A pump's exhaust lifts a plastic cap, and a weak spring below pulls it shut again. We need the pin that joins cap and spring and guides the cap. Take the underside of the fixed guide as zero, up positive, with the valve shut.
- Guide: 3.2 mm hole, from 0 to 8.
- Cap: blind socket of 2.97 mm bore, from 10.4 to 19.4. The pin is pressed in from below and must not pull out.
- Spring: 4.8 mm outside, 4.2 mm inside, between the guide and −12. It pulls with 0.25 N when shut and 0.5 N when open.
- Lift must end after 4 mm, against the guide.

The exhaust air may reach 115 °C and carries carbon dust. The valve moves at each start and flutters a little in use. Plan for 10,000 a year.

The pin is a stepped rod with a head, and its forces are tiny, so shape and quantity decide. At 10,000 a year, cold heading from wire forms it with hardly any waste. Stainless 304 forms well and stands hot, dusty air without rust.

The shank is 3 mm, with 0.2 mm of play in the guide. At −4 it steps up to 3.8 mm. This shoulder can't enter the 3.2 mm hole, so it ends the lift after 4 mm, yet it fits inside the spring.

At −12 a head, 5.5 mm in diameter and 1 mm thick, carries the spring's whole end coil.

The tip is knurled over 7 mm inside the socket, so that it bites into the plastic. A plain 3 mm tip would grip the socket by only 0.03 mm, which heat may loosen. The knurl's 32 straight ridges are rolled to 3.1 mm over their crests: that bites by 0.13 mm, yet still passes the guide's 3.2 mm hole on the way in. Its end is chamfered to start straight.

The part in FreeCAD (millimetres):

```python
"""Blow-off pin. Knurled into the cap; the spring bears on its head, and its shoulder ends the lift.

z points up. The guide's underside, the brief's zero, is at z = 4 (SPIDER_Z).
"""

import FreeCAD as App
import Part
from FreeCAD import Vector

CROWN_H = 20.8
FELT_GAP = 2.6
SPIDER_Z = 4
PIN_D = 3
PIN_STOP_D = 3.8
PIN_HEAD_D = 5.5
PIN_HEAD_T = 1
KNURL_D = 3.1  # over the crests: bites in the cap's 2.97 socket, passes the guide's 3.2 hole
KNURL_L = 7
KNURL_END = 1  # from the pin's tip
RIDGES = 32
LIFT = 4
BLOW_SPRING_L = 12
CAP_Z, PIN_HEAD_Z = CROWN_H + FELT_GAP, SPIDER_Z - BLOW_SPRING_L
PIN_PROFILE = [(0, PIN_HEAD_Z - PIN_HEAD_T), (PIN_HEAD_D / 2, PIN_HEAD_Z - PIN_HEAD_T), (PIN_HEAD_D / 2, PIN_HEAD_Z), (PIN_STOP_D / 2, PIN_HEAD_Z),
               (PIN_STOP_D / 2, SPIDER_Z - LIFT), (PIN_D / 2, SPIDER_Z - LIFT), (PIN_D / 2, CAP_Z - 0.6), (PIN_D / 2 - 0.3, CAP_Z), (0, CAP_Z)]


def turn(*profile):
    """Revolves (radius, z) points about z."""
    points = [Vector(r, 0, z) for r, z in profile]
    half = Part.Face(Part.makePolygon(points + points[:1]))
    return half.revolve(Vector(0, 0, 0), Vector(0, 0, 1), 360)


def make_knurl():
    """Straight ridges on the shank; the star's inner corners lie inside it."""
    radii = KNURL_D / 2, PIN_D - KNURL_D / 2
    foot = CAP_Z - KNURL_END - KNURL_L
    points = [App.Rotation(Vector(0, 0, 1), 180 / RIDGES * i).multVec(Vector(radii[i % 2], 0, foot)) for i in range(2 * RIDGES)]
    return Part.Face(Part.makePolygon(points + points[:1])).extrude(Vector(0, 0, KNURL_L))


pin = turn(*PIN_PROFILE).fuse(make_knurl())

result = pin
Part.show(result)
```
